- A switch's handle socket can turn 30° clockwise ahead of its spindle, seen from the front. If the hand lets go, this part turns it back.
- Torque on the socket: at least 0.05 N m at rest, at most 0.15 N m after the 30°.
- Socket: a 13.8 mm hub round the 8 mm square spindle. A slot, 1.3 mm wide at its floor, opens through the hub's side. It runs parallel to a radius and 1.65 mm clockwise of it; that radius lies 75° anticlockwise of the crank pin named below.
- Spindle: carries two opposite crank pins, 4 mm thick, 11 mm from the axis. One of them takes the reaction on its anticlockwise side.
- Room along the axis: 4.6 mm, between the crank's cheek and a fixed steel plate. The pins stand in this room too.
- Indoor cabinet; 20,000 a year.

The room decides this spring. Between the hub, at radius 6.9 mm, and the inner sides of the pins, at 9 mm, lies a ring only 2.1 mm wide. A torsion spring of 1 mm wire at a mean radius of 7.9 mm fits, with 0.5 mm inside and 0.6 mm outside. Its 2.8 turns at 1.1 mm pitch stand 4.1 mm high in the 4.6 mm gap.

It is wound left-handed, so the socket's clockwise lead narrows it by about 0.5 mm, half its play on the hub.

The rate is 206,000 x 1⁴ / (64 x 15.8 x 2.8) = 73 N mm per radian. Fitted 50° wound up, it gives 0.06 N m, and 0.10 N m after the 30°. The wire then sees 32 x 100 / π = 1,000 MPa, which hard-drawn spring wire bears.

One leg reaches out to 13.9 mm, past the pin's far side at 13 mm. The other ends clear of the spindle's flats.

The model shows the spring fitted and at rest, so it must not be wound to the model's sizes: it would then give no torque at rest. Free, it has 50° less, 1010 - 50 = 960° or 2.67 turns, at a mean radius of 7.9 x 1010 / 960 = 8.3 mm.

The model, in CadQuery:

```python
"""Return spring. Turns the socket back against the spindle: one leg lies on a crank pin, the other in a slot of the socket's hub.

Drawn as fitted, at rest, 50° wound up; the free spring has 960° at a mean radius of 8.3 mm.
Z is the spindle's axis and points to the front.
"""

import math

import cadquery as cq

RETURN_R = 7.9
RETURN_WIRE = 1
RETURN_PITCH = 1.1
RETURN_ARC = 1010
RETURN_BEND = 1.5
RETURN_LEGS = (4.5, 1.6)


def leg_points(start, tangent, leg):
    """Start, middle and end of a quarter bend to the right, and the tip of the leg after it."""
    ahead = cq.Vector(tangent.x, tangent.y, 0).normalized()
    right = cq.Vector(ahead.y, -ahead.x, 0)
    s = math.sqrt(0.5)
    middle = start + ahead * (RETURN_BEND * s) + right * (RETURN_BEND * (1 - s))
    bend = start + (ahead + right) * RETURN_BEND
    return start, middle, bend, bend + right * leg


turns = cq.Wire.makeHelix(
    RETURN_PITCH, RETURN_PITCH * RETURN_ARC / 360, RETURN_R, lefthand=True
)
start_0, middle_0, bend_0, tip_0 = leg_points(
    turns.startPoint(), turns.tangentAt(0) * -1, RETURN_LEGS[0]
)
start_1, middle_1, bend_1, tip_1 = leg_points(
    turns.endPoint(), turns.tangentAt(1), RETURN_LEGS[1]
)
wire = cq.Wire.combine(
    [
        cq.Edge.makeLine(tip_0, bend_0),
        cq.Edge.makeThreePointArc(bend_0, middle_0, start_0),
        turns,
        cq.Edge.makeThreePointArc(start_1, middle_1, bend_1),
        cq.Edge.makeLine(bend_1, tip_1),
    ],
    1e-6,
)[0]

spring = (
    cq.Workplane(cq.Plane(origin=wire.startPoint(), normal=wire.tangentAt(0)))
    .circle(RETURN_WIRE / 2)
    .sweep(wire, transition="transformed")
)

result = spring
```
